The base is the fixed part of a drone's outer-rotor motor; 12,000 a year. Heights are from its mounting face.

- Mount: four M4 screws on a 30 mm circle, reaching 5 mm in from below.
- Stator: 16 mm bore, from 9.5 to 23.5 mm, 42 mm outside. Its windings hang down to 6 mm. A block of lead joints, 9.6 mm wide, hangs to 1.7 mm at 13 to 16 mm from the axis.
- Two 686 bearings, 13 mm outside: 4.5 to 9.5 mm, and 19.5 to 24.5 mm.
- Rotor: its ring turns down to 8 mm height. A screw head and washer, 8 mm across, turn below the lower bearing.

The rotor lifts with 45 N, through the lower bearing, and reacts with up to 1.6 N m on the stator. Cooling air must get in from below.

Both bearings and the stator must share one axis, so this is a lathe job; the notches are milled afterwards. 6061-T6 is light and carries the stator's heat away.

A tower just under 16 mm across takes the bonded stator, which stands on a 19 mm hub. The bond sees 1.6 N m over 700 mm² at 8 mm radius, about 0.3 MPa. Inside, the bearing seats are 12.985 mm, a light press, with 1.5 mm of wall. An 11.5 mm bore between them leaves a shoulder for each bearing, and the lower shoulder takes the lift.

The foot is 42 mm wide and 5 mm thick, which the M4 threads use fully, and it stays 1 mm below the windings. Four notches, 11 mm wide, lie between the screws. They let air in, and one takes the lead joints. The sides leave them 0.7 mm, and the notch's inner corners, of 2 mm radius, pass the block's corners by 0.6 mm. A 3.5 mm radius would leave only 0.06 mm there, and a joint that rubs through puts a live phase on the base.

CAD program (FreeCAD, mm):

```python
"""Motor base."""

import FreeCAD as App
import Part
from FreeCAD import Vector
import math

BASE_D, BASE_T, BASE_BEVEL, BASE_HUB_D, BASE_NOTCH_W, BASE_NOTCH_IN = 42, 5, 2.5, 19, 11, 11.5
MOTOR_PCD = 30  # motor foot: four M4 on a 30 mm circle
STATOR_BORE = 16
STATOR_Z = 9.5
BEARING_D, BEARING_W, SHOULDER_D = 13, 5, 11.5  # 686
BEARING_SEAT_D = BEARING_D - 0.015  # N7
LOWER_BEARING, UPPER_BEARING = 4.5, 19.5
TOWER_TOP = UPPER_BEARING + BEARING_W


def polar(length, angle):
    return length * math.cos(math.radians(angle)), length * math.sin(math.radians(angle))


def outline(points):
    """A closed face through points; they are (radius, height) of a turned piece."""
    corners = [Vector(r, 0, z) for r, z in points]
    return Part.Face(Part.makePolygon(corners + corners[:1]))


MOTOR_HOLES = [polar(MOTOR_PCD / 2, 45 + 90 * i) for i in range(4)]
BASE_PROFILE = [(BEARING_D / 2 + 0.3, 0), (BASE_D / 2 - BASE_BEVEL, 0), (BASE_D / 2, BASE_BEVEL), (BASE_D / 2, BASE_T), (BASE_HUB_D / 2, BASE_T),
                (BASE_HUB_D / 2, STATOR_Z), (STATOR_BORE / 2 - 0.02, STATOR_Z), (STATOR_BORE / 2 - 0.02, TOWER_TOP - 0.4), (STATOR_BORE / 2 - 0.42, TOWER_TOP),
                (BEARING_D / 2 + 0.3, TOWER_TOP), (BEARING_SEAT_D / 2, TOWER_TOP - 0.3), (BEARING_SEAT_D / 2, UPPER_BEARING), (SHOULDER_D / 2, UPPER_BEARING),
                (SHOULDER_D / 2, LOWER_BEARING + BEARING_W), (BEARING_SEAT_D / 2, LOWER_BEARING + BEARING_W), (BEARING_SEAT_D / 2, 0.3)]


def base_notch():
    """One of four gaps between the base's feet, for cooling air and the leads."""
    notch = Part.makeBox(16, BASE_NOTCH_W, BASE_T, Vector(BASE_NOTCH_IN, -BASE_NOTCH_W / 2, 0))
    upright = [e for e in notch.Edges if e.BoundBox.ZLength > BASE_T / 2]
    return notch.makeFillet(2, upright)  # larger corners would come too close to the lead joints


base = outline(BASE_PROFILE).revolve(Vector(0, 0, 0), Vector(0, 0, 1), 360)
notches = [base_notch().rotated(Vector(0, 0, 0), Vector(0, 0, 1), 90 * i) for i in range(4)]
holes = [Part.makeCylinder(4 / 2, BASE_T + 2, Vector(x, y, -1)) for x, y in MOTOR_HOLES]

result = base.cut(notches + holes).removeSplitter()
Part.show(result)
```
